A small flap on a soil scoop swings through 45° about one of these parts and is pulled by a slotted rod at the other, so two go into each tool and four are needed a year. The flap is a fork, 20 mm wide over two 4 mm cheeks with a 12 mm gap: measured from its front face, the front cheek has a 3 mm reamed hole with a recess 5.2 mm across and 1.5 mm deep, and the rear cheek has an M3 thread right through; in the gap turns either a fixed lug, 11.8 mm wide with a 3 mm hole, or the rod, 7 mm thick with a 3 mm slot. The load in the gap reaches 80 N, dry soil lies about, and neither end may stand out of the flap.

One turned pin does for both places. It goes in from the front, screws into the rear cheek and is set with thread locker, so it can't wander out as the flap swings.

The shank is 2.96 mm across, which leaves 0.04 mm of play in the 3 mm holes and slot. It is 18.5 mm long, the fork's 20 mm less the recess, so its end is flush with the rear face. The last 4.5 mm carry the M3 thread. The head, 5 × 1.5 mm, fills the recess and has a screwdriver slot 1 mm wide and 0.7 mm deep.

If all 80 N acted in the middle of the 12 mm gap, the bending stress would be 80 × 12 / 4 / 2.55 = 94 MPa. Stainless 303 bears that, turns easily and doesn't rust. The pin is blackened.

The model, in CadQuery:

```python
"""Flap pin. z = 0 is the underside of its head, 1.5 mm behind the flap's front face; z points out toward the front."""

import cadquery as cq

LEAD_IN = 0.3
RUNNING_PLAY = 0.04
FLAP_W = 20
FLAP_PIN_D = 3
FLAP_PIN_HEAD = (5, 1.5)
FLAP_PIN_SLOT = (1, 0.7)

FLAP_PIN_L, FLAP_PIN_R = FLAP_W - FLAP_PIN_HEAD[1], (FLAP_PIN_D - RUNNING_PLAY) / 2

pin = (
    cq.Workplane("XY")
    .circle(FLAP_PIN_HEAD[0] / 2)
    .extrude(FLAP_PIN_HEAD[1])
    .faces("<Z")
    .workplane()
    .circle(FLAP_PIN_R)
    .extrude(FLAP_PIN_L)
    .faces("<Z")
    .edges()
    .chamfer(LEAD_IN)
    .faces(">Z")
    .workplane()
    .rect(2 * FLAP_PIN_HEAD[0], FLAP_PIN_SLOT[0])
    .cutBlind(-FLAP_PIN_SLOT[1])
)

result = pin
```
